A stepper turns a greeter robot's head by 90 degrees each way at up to 1 N m, through a gear on the neck shaft. The motor's pinion has 20 teeth of module 1 and 20 degrees, on an axis 50 mm from the neck's. The shaft's lower end is 24.96 mm across, with a flat 8 mm high. It hangs through a 34 mm hole in a 4 mm plate, and screw heads reach 4 mm below that plate. The flat's middle lies 22 mm below the plate's top. One of the heads, an M4 screw's, is a fixed stop 31 mm from the axis, on the flat's side when the robot looks straight ahead; the others leave the ring from 27 to 35 mm from the axis free. Flush with the plate's top lies the inner ring of the lower neck bearing, 25 mm bore, against which the gear must hold the shaft down. Cables run up the hollow shaft, so nobody may be able to wind the head round and round by hand. The yearly need is 150.

A centre distance of 50 mm and a 20-tooth pinion leave 80 teeth, so the ratio is 4:1. The tooth force is 1/0.04 = 25 N. On an 8 mm face that bends a tooth by about 7 MPa, so aluminium 6061 is ample. The blank is turned and then hobbed, and the gear runs in grease.

A nose, 28.5 mm across, rises 9 mm above the teeth: 4 through the plate, and 5 that keep the teeth 1 mm below the screw heads. It bears on the bearing's inner ring only.

Below the teeth a 44 mm hub, 10 mm long, gives an M5 set screw enough thread to reach the shaft's flat.

An M4 thread through the web, 31 mm from the axis, takes a screw whose head meets a fixed one under the plate. That stops the head at 167 degrees each way, beyond its working range but short of a full turn.

The part in CadQuery (millimetres):

```python
"""Neck gear. It runs in grease. Its nose bears on the lower bearing's inner ring and so holds the shaft down.
A screw head on it meets one under the neck plate at 167 degrees each way, so that no hand can wind up the eyes' leads.
Here z = 0 is the lower face of the teeth, and the plate's top is at z = 17; NECK_Z and GEAR_Z are heights above the floor."""

import math
import cadquery as cq

FRAME_T = 4
NECK_Z = 1195
NECK_BEARING = (25, 37)
MODULE = 1
GEAR_TEETH = 80
BACKLASH = 0.1
GEAR_Z = 1182
GEAR_W = 8
GEAR_HUB_D = 44
GEAR_HUB_L = 10
NECK_STOP_R = 31

NECK_TOP = NECK_Z + FRAME_T
GEAR_SET_Z = GEAR_Z - 5


def teeth(count, width):
    """An involute spur gear of 20 degrees, with a tooth on +x."""
    pitch = MODULE * count / 2
    base, root, tip = pitch * math.cos(math.radians(20)), pitch - 1.25 * MODULE, pitch + MODULE

    def flank(r, middle, way):
        turn = math.acos(base / max(r, base))
        half = (math.pi * MODULE / 2 - BACKLASH) / (2 * pitch) + math.tan(math.radians(20)) - math.radians(20) - math.tan(turn) + turn
        return r * math.cos(middle + way * half), r * math.sin(middle + way * half)

    step = 2 * math.pi / count
    outline = cq.Workplane("XY").moveTo(*flank(root, 0, -1))
    for k in range(count):
        middle = k * step
        outline = (
            outline.threePointArc(flank(pitch, middle, -1), flank(tip, middle, -1))
            .lineTo(*flank(tip, middle, 1))
            .threePointArc(flank(pitch, middle, 1), flank(root, middle, 1))
        )
        if k < count - 1:
            outline = outline.lineTo(*flank(root, middle + step, -1))
    return outline.close().extrude(width)


hub = cq.Workplane("XY").circle(GEAR_HUB_D / 2).extrude(-GEAR_HUB_L)
nose = cq.Workplane("XY", origin=(0, 0, GEAR_W)).circle((NECK_BEARING[0] + 3.5) / 2).extrude(NECK_TOP - GEAR_Z - GEAR_W)

# The bore, with its ends and the hub's lower edge chamfered
gear = (
    teeth(GEAR_TEETH, GEAR_W)
    .union(hub)
    .union(nose)
    .faces(">Z").workplane(origin=(0, 0, 0)).hole(NECK_BEARING[0])
    .faces("<Z").edges().chamfer(0.5)
    .faces(">Z").edges(cq.selectors.RadiusNthSelector(0)).chamfer(0.5)
)

# The set screw's hole, on -x, and the stop screw's hole
set_screw = cq.Workplane("YZ", origin=(0, 0, GEAR_SET_Z - GEAR_Z)).circle(5 / 2).extrude(-GEAR_HUB_D)
stop_screw = cq.Workplane("XY").moveTo(NECK_STOP_R, 0).circle(4 / 2).extrude(GEAR_W)

result = gear.cut(set_screw).cut(stop_screw)
```
